A gear motor closes our robot hand's thumb by winding a rope. We need the drum: at least 200 N of pull from 0.89 N m, and 12 mm of rope wound in. The rope is braided, 0.8 mm thick.

Positions are along the drum's axis from the hand's middle plane. The two bearing bushes have 4 mm bores, and their inner faces are at -18.25 and 0.65. The drum drops in sideways between them. Then a hardened 4 × 8 mm pin with an M2 thread in its outer end goes through each bush into the drum, and must come out again for service. The gear wheel sits from -4.7 to -1.4 and has a 9.6 mm bore with one flat, 4.4 mm from the centre. The rope leaves at about -14. From -15 to -5.5 the drum lies in a trough of 4.55 mm radius; from -19 to -15 the milled seat of the bush leaves it more room. A slack rope must not jump out of its place, and the rope's end must be adjustable with a small hex key.

Dry, -20 to 60 °C; 3,000 a year.

For 200 N from 0.89 N m, the rope may run at 4.4 mm radius at most. I take a barrel of 6.8 mm, which puts the rope at 3.8 mm and gives 235 N. It can't shrink much further, because one pin reaches in under the barrel and leaves a wall of 1.4 mm.

The drum is turned from 7075-T6, then flatted and cross-drilled. It is 18.7 mm long, with 0.1 mm of end play at each bush. The flanges beside the barrel are 8.7 mm across. One leaves 0.2 mm to the trough, and the other, just past the trough's end, about 0.3 mm to its edge: too little for a 0.8 mm rope to pass.

The barrel is 7.2 mm long. That holds five dead turns, which take most of the pull by friction, and the half turn that winds in 12 mm. The rope's tail goes through a 1.1 mm cross hole, where two M2 set screws pinch it from opposite sides. The wheel slides on against a collar of 10.6 mm, and a flat on its seat carries the torque. Retaining compound fills the 0.08 mm between seat and bore and keeps the wheel from sliding off. A weak retaining compound holds the pins in their 4.02 mm holes, and a screw in a pin's thread draws it out again.

The part in build123d (millimetres):

```python
"""Thumb drum."""

from build123d import *

BASE = (Align.CENTER, Align.CENTER, Align.MIN)
BOND = 0.08
PIN_PRESS = 0.02
LEAD = 0.3
GEAR_W = 3.3
GEAR_X = 1.4
BARREL_D, DRUM_FLANGE_D, WHEEL_SEAT_D, WHEEL_FLAT, DRUM_COLLAR_D, DRUM_COLLAR, NOSE_D, NOSE_L = 6.8, 8.7, 9.6, 4.4, 10.6, 1, 6.8, 0.3
DRUM_FLAT = WHEEL_FLAT - BOND / 2
BEARING_FLANGE = 0.75
STUB_D = 4
STUB_DEPTH = 4.4
END_PLAY = 0.1
STUB_HOLE_D, STUB_HOLE, STUB_LEDGE = STUB_D - 0.2, STUB_DEPTH + 0.3, STUB_DEPTH - 0.3  # a stub's chamfer stops on the ledge where the reamer ends
THUMB_BEARING_X = (-19, 1.4)
THUMB_BARREL = (-15.2, -8)
THUMB_ANCHOR = -9.4
ANCHOR_D = 1.1


def front_plane(y):
    """A plane with x and z as its axes, that faces the front."""
    return Plane.XZ.offset(-y)


def outline(corners, plane=Plane.XY):
    """A face through corners (u, v) or (u, v, radius)."""
    if sum(a[0] * b[1] - a[1] * b[0] for a, b in zip(corners, corners[1:] + corners[:1])) < 0:
        corners = corners[::-1]
    with BuildSketch() as sketch:
        Polygon(*[c[:2] for c in corners], align=None)
        for u, v, radius in (c for c in corners if len(c) == 3):
            fillet(sketch.vertices().sort_by_distance((u, v, 0))[0], radius)
    return plane * sketch.face()


def rods(places, d, length, plane, end_d=None):
    """Round pins that stand on a plane: holes, bosses and counterbores."""
    with BuildPart(plane) as pins:
        with Locations(*places):
            Cone(d / 2, end_d / 2, length, align=BASE) if end_d else Cylinder(d / 2, length, align=BASE)
    return pins.part


def drilled(at, along, d, depth, tip=None):
    """A blind hole that ends in the point of its drill."""
    tip = tip or d
    with BuildPart(Plane(at, z_dir=along)) as hole:
        Cylinder(d / 2, depth, align=BASE)
        with Locations((0, 0, depth)):
            Cone(tip / 2, 0, 0.3 * tip, align=BASE)
    return hole.part


def countersunk(at, along, d, head_d, length):
    """A hole with a mouth of 90 degrees: the seat of a countersunk screw, or a lead-in."""
    with BuildPart(Plane(at, z_dir=along)) as hole:
        Cylinder(d / 2, length, align=BASE)
        with Locations((0, 0, -1)):
            Cone(head_d / 2 + 1, 0, head_d / 2 + 1, align=BASE)
    return hole.part


def turned_part(corners):
    """A solid of revolution about z through corners (radius, z)."""
    with BuildPart() as part:
        revolve(outline(corners, Plane.XZ), Axis.Z)
    return part.part


def drum_ends(seats):
    return seats[0] + BEARING_FLANGE + END_PLAY, seats[1] - BEARING_FLANGE - END_PLAY


def drum_profile(seats, barrels, side):
    """Corners (radius, z) of a drum from end to end: noses for the bearings, barrels for the ropes, the wheel's seat and its collar."""
    first, last = drum_ends(seats)
    flange, seat = DRUM_FLANGE_D / 2, (WHEEL_SEAT_D - BOND) / 2
    hub = [(flange, GEAR_X - DRUM_COLLAR), (DRUM_COLLAR_D / 2, GEAR_X - DRUM_COLLAR), (DRUM_COLLAR_D / 2, GEAR_X),
           (seat, GEAR_X), (seat, GEAR_X + GEAR_W), (flange, GEAR_X + GEAR_W + 0.9)]
    runs = [[(r, side * z) for r, z in hub[::side]], *([(flange, a), (BARREL_D / 2, a), (BARREL_D / 2, b), (flange, b)] for a, b in barrels)]
    middle = [corner for run in sorted(runs, key=lambda run: run[0][1]) for corner in run]
    return [(NOSE_D / 2, first), (NOSE_D / 2, first + NOSE_L), (flange, first + NOSE_L), *middle,
            (flange, last - NOSE_L), (NOSE_D / 2, last - NOSE_L), (NOSE_D / 2, last)]


seats = THUMB_BEARING_X
barrels = [THUMB_BARREL]
anchors = [THUMB_ANCHOR]
side = -1

first, last = drum_ends(seats)
with BuildPart() as part:
    add(turned_part([(0, first), *drum_profile(seats, barrels, side), (0, last)]))
    with Locations((DRUM_FLAT, 0, side * GEAR_X)):
        Box(2, WHEEL_SEAT_D, GEAR_W + 1.5, align=(Align.MIN, Align.CENTER, Align.MIN if side > 0 else Align.MAX), mode=Mode.SUBTRACT)
    for z, way in ((first, 1), (last, -1)):
        add(drilled((0, 0, z), (0, 0, way), STUB_HOLE_D, STUB_HOLE), mode=Mode.SUBTRACT)
        add(countersunk((0, 0, z), (0, 0, way), STUB_D + PIN_PRESS, STUB_D + 2 * LEAD, STUB_LEDGE), mode=Mode.SUBTRACT)
    add(rods([(0, z) for z in anchors], ANCHOR_D, 12, Plane.YZ.offset(-6)), mode=Mode.SUBTRACT)
    add(rods([(0, z) for z in anchors], 2, 12, front_plane(6)), mode=Mode.SUBTRACT)

result = part.part
```
